- Tells a robot when the needle's tip passes its guide: the needle pushes this piece aside, and a sensor behind a sterile film sees a magnet move.
- Datum: the needle's axis; x across, y toward the sensor, z up the needle.
- Pivot stub: 1.8 mm across at x = 3, y = 10.2, from z = -1.15 to 3.65.
- Needle: 1.27 mm. It is threaded from above, blunt heel of its bevel toward +x, or laid in from the front (-y).
- Return spring: 3 mm across, 1.9 N, from x = -2.4 to 1.9 at y = 13.7, z = 2.
- Magnet, 3 × 2 mm, facing +y at x = 3, z = 1.05; the wall before the sensor is at y = 28.2.
- Stops at y = 21 allow -2° to +2.2° from the needle-in position.
- Floor at z = 1.5 up to y = 11.7, with a 4.2 mm well round the stub down to -1.15; beyond, at -2.3. Ceiling at 3.7; beside the needle it is open to z = 5.
- 1,000 a year.

The needle can move the nose only a little, so the lever enlarges it. The nose is 10.2 mm from the pivot and the magnet's face 17.5 mm. The hub has 0.15 mm of play on the stub, and the spring always holds it 0.075 mm toward +x. So the lever rests against its stop at 1.8°, not 2.2°, and stands at 0.4° with the needle in. This swing of 1.4° moves the nose 0.25 mm and the magnet 0.42 mm.

With no needle, the nose rests 0.39 mm beside the axis, in the needle's way. The spring acts 3.5 mm from the pivot, so the needle feels 1.9 × 3.5 / 10.2 = 0.65 N.

Above, the nose has a 14° ramp. At its top it stands 1.1 mm from the axis, outside the needle's 0.64 mm radius, so the blunt heel meets the slope and not an edge. A slanted front leads in a needle that is laid in.

The arm is 2 to 2.2 mm wide and 1.85 mm thick, to run between floor and ceiling. A 3.8 mm hub reaches down the stub for steadiness. PC-ABS moulding forms all this, with one slide for the magnet's pocket.

CAD program (CadQuery, mm):

```python
"""Tip lever."""

from math import radians, tan
import cadquery as cq

WALL = 1.3
FINE_DRAFT = 0.6
SPRING_FITTED = 4.3
SPRING_PIP = 2
RAIL_START = 5
NEEDLE_D = 1.27
GUIDE_TOP = 1.5
TIP_PIVOT, TIP_SPRING, TIP_MAGNET, TIP_RAMP = (3, 10.2), (-2.4, 13.7, 2), (27.7, 1.05), 14
ALONG_X, ALONG_Y = "YZ", "ZX"  # sketches in (y, z) and in (z, x)

FOOT_CEILING = RAIL_START - WALL
TIP_PIN_D, TIP_HUB_D, TIP_HUB_Z = 1.8, 3.8, -1.1
TIP_LEVER_Z = (GUIDE_TOP + 0.2, FOOT_CEILING - 0.15)

x, y, nose = *TIP_PIVOT, NEEDLE_D / 2
low, high = TIP_LEVER_Z
seat, (end, level) = TIP_SPRING[0] + SPRING_FITTED, TIP_MAGNET

lever = (
    cq.Workplane("XY")
    .workplane(offset=low)
    .polyline([(x - 1, 1), (x + 1.2, 1), (x + 1.2, y), (x + 1, y), (x + 1, end), (x - 1, end)])
    .close()
    .extrude(high - low)
)
hub = cq.Workplane("XY").workplane(offset=TIP_HUB_Z).moveTo(*TIP_PIVOT).circle(TIP_HUB_D / 2).extrude(high - TIP_HUB_Z)

# it leads in a needle that is laid in from the front
foot = (
    cq.Workplane("XY")
    .workplane(offset=low)
    .moveTo(nose, -0.1)
    .lineTo(nose + 0.75, -1.7)
    .lineTo(x + 0.2, -1.7)
    .tangentArcPoint((x + 1.2, -0.7), relative=False)
    .lineTo(x + 1.2, 1.6)
    .lineTo(x - 1, 1.6)
    .lineTo(nose, 0.9)
    .close()
    .extrude(RAIL_START - low, taper=FINE_DRAFT)
)

# its magnet faces the sensor
magnet_holder = cq.Workplane(ALONG_Y).workplane(offset=end - 3).moveTo(level, x).circle(high - level).extrude(3)
magnet = cq.Workplane(ALONG_Y).workplane(offset=end).moveTo(level, x).circle(3.05 / 2).extrude(-2)

# the blunt heel of the needle's bevel slides down this ramp
ramp = (
    cq.Workplane(ALONG_Y)
    .polyline([
        (low + 0.3, nose),
        (RAIL_START, nose + (RAIL_START - low - 0.3) * tan(radians(TIP_RAMP))),
        (RAIL_START, nose),
    ])
    .close()
    .extrude(2, both=True)
)

spring_seat = cq.Workplane("XY", origin=(seat, TIP_SPRING[1] - 1.5, TIP_SPRING[2] - 1.5)).box(
    x + 1 - seat, 3, high - (TIP_SPRING[2] - 1.5), centered=False
)
spring_pip = cq.Workplane(ALONG_X).workplane(offset=seat).moveTo(*TIP_SPRING[1:]).circle(SPRING_PIP / 2).extrude(-1)
pin = (
    cq.Workplane("XY")
    .workplane(offset=TIP_HUB_Z)
    .moveTo(*TIP_PIVOT)
    .circle((TIP_PIN_D + 0.15) / 2)
    .extrude(high - TIP_HUB_Z)
)

result = (
    lever.union(hub)
    .union(foot)
    .union(magnet_holder)
    .cut(ramp)
    .union(spring_seat)
    .union(spring_pip)
    .cut(pin)
    .cut(magnet)
)
```
